Each port of our gas purifier ships closed, and this is the piece that closes it. The port's nut, which the customer will later use for the tube, presses it home.

From the port's mouth as datum, the brass seat narrows inward at 20° a side, from 4.9 to 3.3 mm across. A ferrule with a 3.7 mm nose will later seal deep in that seat, so don't mark it there. The nut is 11.9 mm long with a 6.7 mm bore and a 5/16-20 UN thread, 1.27 mm a turn. Its floor, 10 mm from the open end, is coned at 15° around a 3.3 mm through hole.

Unscrewing the nut must draw your part out of the seat, and the customer must then be able to separate the two and reuse the nut. It holds back dry helium, 32 N at the very most. Room beyond the nut: 20 mm. Make it for 6,000 a year.

A metal cone on the metal seat keeps elastomers out of the dry gas. C360 brass suits the brass seat and turns quickly, with every working face cut in one chucking.

The cone is 22° a side, blunter than the seat, so it touches in a narrow band at the 4.9 mm mouth. Finger-tight, its 3.6 mm nose is still about 0.06 mm clear all round. The last 1/8 turn can use up nearly all of that, so whether the ferrule's place stays unmarked is to be tested. The bar is parted off at the nose, which seals nothing.

The head is 6.4 mm across, loose in the nut's bore and too big for its hole. Its back is coned at 15° so the nut's floor centres it. A 3.1 mm stem passes through the hole and has a groove, 2.3 mm in diameter and 0.65 mm wide, for a standard DIN 6799 E-clip outside the nut. With 0.3 mm of play, the unscrewing nut pulls on the clip. Taking the clip off frees the nut.

CAD program (FreeCAD, mm):

```python
"""Plug. z = 0 is its nose, 1.6 mm inside the port's mouth when finger-tight; z runs outward."""

import FreeCAD as App
import Part
from FreeCAD import Vector
from math import radians, tan

PIPE_L = 13.5
PIPE_ENGAGED = 7.5
HEX_L = 6.5
PORT_L = 8.5
SOCKET_D = 3.3
SEAT_D = 4.9  # ferrule seat at its mouth, Ra 0.4
EDGE = 0.3
NUT_L = 11.9
NUT_DEPTH = 10
THRUST_ANGLE = 15  # the nut's coned floor centres the back ferrule or the plug
FERRULE_D = 6.4
PLUG_NOSE, PLUG_HEAD_L = 3.6, 6
PLUG_ANGLE = 22  # Ra 0.4; blunter than the seat, it seals on a narrow band at the mouth, and spares the ferrule's place
STEM_D = 3.1
GROOVE_D, GROOVE_W, GROOVE_LAND = 2.3, 0.65, 1
PLUG_PLAY = 0.3  # nut to clip
HEX_Z = PIPE_L - PIPE_ENGAGED
PORT_Z = HEX_Z + HEX_L
MOUTH_Z = PORT_Z + PORT_L
PLUG_SLOPE = 2 * tan(radians(PLUG_ANGLE))  # on diameter
PLUG_Z = MOUTH_Z - (SEAT_D - PLUG_NOSE) / PLUG_SLOPE
NUT_Z = PLUG_Z + PLUG_HEAD_L - NUT_DEPTH
CLIP_Z = NUT_Z + NUT_L + PLUG_PLAY
PLUG_CONE_L = (FERRULE_D - PLUG_NOSE) / PLUG_SLOPE
PLUG_L = CLIP_Z - PLUG_Z + GROOVE_W + GROOVE_LAND


def thrust_corner(d, z):
    """The corner at diameter d of a thrust cone that meets the nut's hole at z."""
    return d / 2, z - (d - SOCKET_D) / 2 * tan(radians(THRUST_ANGLE))


groove_z = CLIP_Z - PLUG_Z
profile = [
    (0, 0),
    (PLUG_NOSE / 2, 0),
    (FERRULE_D / 2, PLUG_CONE_L),
    thrust_corner(FERRULE_D, PLUG_HEAD_L),
    thrust_corner(STEM_D, PLUG_HEAD_L),
    (STEM_D / 2, groove_z),
    (GROOVE_D / 2, groove_z),
    (GROOVE_D / 2, groove_z + GROOVE_W),
    (STEM_D / 2, groove_z + GROOVE_W),
    (STEM_D / 2, PLUG_L - EDGE),
    (STEM_D / 2 - EDGE, PLUG_L),
    (0, PLUG_L),
    (0, 0),
]
wire = Part.makePolygon([Vector(r, 0, z) for r, z in profile])
plug = Part.Face(wire).revolve(Vector(0, 0, 0), Vector(0, 0, 1), 360)

result = plug
Part.show(result)
```
